Inside a guitar's body, this block joins the neck to the sound box.

Datum: the body's end face on the centre line, at the outer face of the top; mm.
- The top's inner face lies 3 down and the back's 93 down. Both are glued to the block. A notch in the top, 30 wide and 17 long from the end face, lets the neck's tenon pass.
- Two side walls, 2.5 thick, lie flush with the end face and stop 15 either side of the centre line. They need glue area on the block.
- The neck has a tapered tenon 14 long. At the end face it is 22 wide at the datum and narrows to a round tip of 5 radius, 72 down. Its flanks spread at 14° going inward.
- The nearest brace begins 65 in from the end face.
- The strings press the neck inward with 1,100 N and lift the heel with 9.5 Nm, for years.
- Quantity: 6,000 a year.

A maple block 60 wide, 35 thick and 90 high fills the space between top and back. It is sawn and routed.

The socket copies the tenon's taper and 14° flanks, so the neck slides down and wedges tight. The 9.5 Nm becomes 9,500/72 = about 130 N at the tip, held by the flanks as well as by glue. The socket is 14.5 deep for a 14 mm tenon. The 0.5 mm gap lets the flanks seat before the tenon's end touches, and takes surplus glue. Under the round tip the socket is routed 1 mm lower than the tenon reaches. Without that room the tip would meet the socket's bottom together with the flanks. A tenon only 0.05 mm slim all round has to sink about 0.6 mm further to wedge, and would stand on its tip first.

Behind the socket 20.5 mm of wood remains to keep it from splitting open, and the 35 mm thickness stays well clear of the brace.

A rib 30 wide stands 2.5 mm proud between two rebates. The sides lie in these, each with a glue face 15 x 90 mm, and come out flush with the rib.

The model, in CadQuery:

```python
"""Neck block."""

from math import acos, atan2, cos, hypot, radians, sin, tan
import cadquery as cq

DEPTH = 96
PANEL_T = 3
SIDE_T = 2.5
RIM_H = DEPTH - 2 * PANEL_T
BLOCK_W = 60
NECK_BLOCK_T = 35
RIB_W = 30
DOVETAIL_ANGLE, DOVETAIL_L, DOVETAIL_W, DOVETAIL_TIP_R, DOVETAIL_H, DOVETAIL_GAP = 14, 14, 22, 5, 72, 0.5
DOVETAIL_TIP_GAP = 1  # under the tenon's round tip, so that the flanks wedge first


def slope(angle):
    return tan(radians(angle))


def both_sides(points):
    return [*points, *((-x, y) for x, y in reversed(points))]


def dovetail_section(y=0, grow=0):
    """The socket's section at the body's edge, or so much wider; it narrows to a round end, lower than the tenon's."""
    low, r = DOVETAIL_TIP_R - DOVETAIL_H, DOVETAIL_TIP_R + grow
    lean = acos(DOVETAIL_TIP_R / hypot(DOVETAIL_W / 2, low)) - atan2(-low, DOVETAIL_W / 2)
    x, z = r * cos(lean), low - r * sin(lean)
    top = x + (DOVETAIL_L - z) * tan(lean)
    return (
        cq.Workplane("XZ", origin=(0, y, 0))
        .moveTo(x, z)
        .lineTo(top, DOVETAIL_L)
        .lineTo(-top, DOVETAIL_L)
        .lineTo(-x, z)
        .threePointArc((0, low - r - DOVETAIL_TIP_GAP), (x, z))
        .close()
        .val()
    )


def dovetail(length):
    """The dovetail socket, from the body's edge at Y = 0 inward."""
    sections = [dovetail_section(), dovetail_section(-length, length * slope(DOVETAIL_ANGLE))]
    return cq.Workplane(obj=cq.Solid.makeLoft(sections, True))


def block(thickness):
    """A block with rebates for both sides; its outer face is at Y = 0."""
    return (
        cq.Workplane("XY")
        .workplane(offset=-PANEL_T)
        .polyline(both_sides([(BLOCK_W / 2, -thickness), (BLOCK_W / 2, -SIDE_T), (RIB_W / 2, -SIDE_T), (RIB_W / 2, 0)]))
        .close()
        .extrude(-RIM_H)
    )


result = block(NECK_BLOCK_T).cut(dovetail(DOVETAIL_L + DOVETAIL_GAP))
```
